- Two identical springs steady the rocking jaw of a pipe wrench, one on each narrow edge of its flat shank. That makes 100,000 a year.
- Each lies loose in its own recess, 20 mm long and 10.4 wide, open toward the shank. Datum: the recess floor and one end wall.
- The shank's edge is 9.6 mm wide and partly threaded at 4.2 mm pitch. At rest it runs 8.1 mm above the floor in one recess and 7.5 mm in the other.
- Contact point: about 12.5 mm from the end wall.
- Wanted at rest: about 9 N in the first recess, 22 N in the second.
- Rocking moves the shank 1.2 mm each way in the first and 0.7 mm in the second.
- The shank slides past lengthwise in use, and at assembly enters with a rounded tail: over the datum's end wall in the second recess, over the opposite one in the first.
- Oil, water and grit get in.

One shape can give both forces if the recess depths do the sorting. At an estimated 22 N/mm, a 0.4 mm squeeze gives 9 N, and the recess that is 0.6 mm shallower gives 22 N.

The program draws the spring free, 8.5 mm high, with its arm rising at 16.5°. At 14° it would stand only 8.1 mm high, just the room in the first recess: it would give nothing there and about 13 N in the second.

The spring is 0.6 mm hard strip folded back on itself: a 15 mm base on the floor, a fold and an 8 mm arm. Folding gets a long, soft spring into a 20 mm recess. The strip is 9 mm wide and used at its full width, so a multi-slide shears and forms it without side scrap. The fold's inside radius is 2.4 mm, four thicknesses, so that hard strip bends without cracking.

The arm ends in a crown of 8 mm radius, which rides over the thread's crests, and a tip that slopes away to lead the shank in at the first recess. In the second, the shank comes over the fold and the rising arm leads it in.

The highest force is about 37 N, some 12 mm from the fold's far side. On a section modulus of 0.54 mm³ that is about 820 MPa, which spring steel can bear.

The part in CadQuery (millimetres):

```python
"""Leaf spring. The base lies on the floor of its recess; the arm's crown rides on the thread's crests, and its tip or its rising arm leads the shank in.

Drawn free, 8.5 mm high; the shank squeezes it to 8.1 mm in the first recess and 7.5 mm in the second.
Y = 0 is the recess floor. X = 0 is the middle of the fold, 3.4 mm from the end wall.
"""

import math

import cadquery as cq

LEAF_T, LEAF_W, LEAF_FOLD_R, LEAF_BASE, LEAF_ARM, LEAF_RISE = 0.6, 9, 2.4, 15, 8, 16.5
LEAF_CROWN_R = 8
LEAF_CROWN_ANGLE = 45
LEAF_TIP = 1.5


def polar(origin, distance, angle):
    """The point at a distance and an angle in degrees from the origin."""
    a = math.radians(angle)
    return (origin[0] + distance * math.cos(a), origin[1] + distance * math.sin(a))


fold_outer = LEAF_FOLD_R + LEAF_T
crown_outer = LEAF_CROWN_R + LEAF_T

# Directions from the arc centres to the ends of the fold and the crown
arm_side = LEAF_RISE + 90
tip_side = arm_side - LEAF_CROWN_ANGLE
fold_mid = (270 + arm_side) / 2
crown_mid = (arm_side + tip_side) / 2
tip_angle = LEAF_RISE - LEAF_CROWN_ANGLE

fold_centre = (0, fold_outer)
crown_centre = polar(
    polar(fold_centre, LEAF_ARM, LEAF_RISE), fold_outer - crown_outer, arm_side
)
crown_end_outer = polar(crown_centre, crown_outer, tip_side)
crown_end_inner = polar(crown_centre, LEAF_CROWN_R, tip_side)

spring = (
    cq.Workplane("XY")
    .moveTo(LEAF_BASE, 0)
    .lineTo(0, 0)
    .threePointArc(
        polar(fold_centre, fold_outer, fold_mid),
        polar(fold_centre, fold_outer, arm_side),
    )
    .lineTo(*polar(crown_centre, crown_outer, arm_side))
    .threePointArc(polar(crown_centre, crown_outer, crown_mid), crown_end_outer)
    .lineTo(*polar(crown_end_outer, LEAF_TIP, tip_angle))
    .lineTo(*polar(crown_end_inner, LEAF_TIP, tip_angle))
    .lineTo(*crown_end_inner)
    .threePointArc(
        polar(crown_centre, LEAF_CROWN_R, crown_mid),
        polar(crown_centre, LEAF_CROWN_R, arm_side),
    )
    .lineTo(*polar(fold_centre, LEAF_FOLD_R, arm_side))
    .threePointArc(polar(fold_centre, LEAF_FOLD_R, fold_mid), (0, LEAF_T))
    .lineTo(LEAF_BASE, LEAF_T)
    .close()
    .extrude(LEAF_W / 2, both=True)
)

result = spring
```
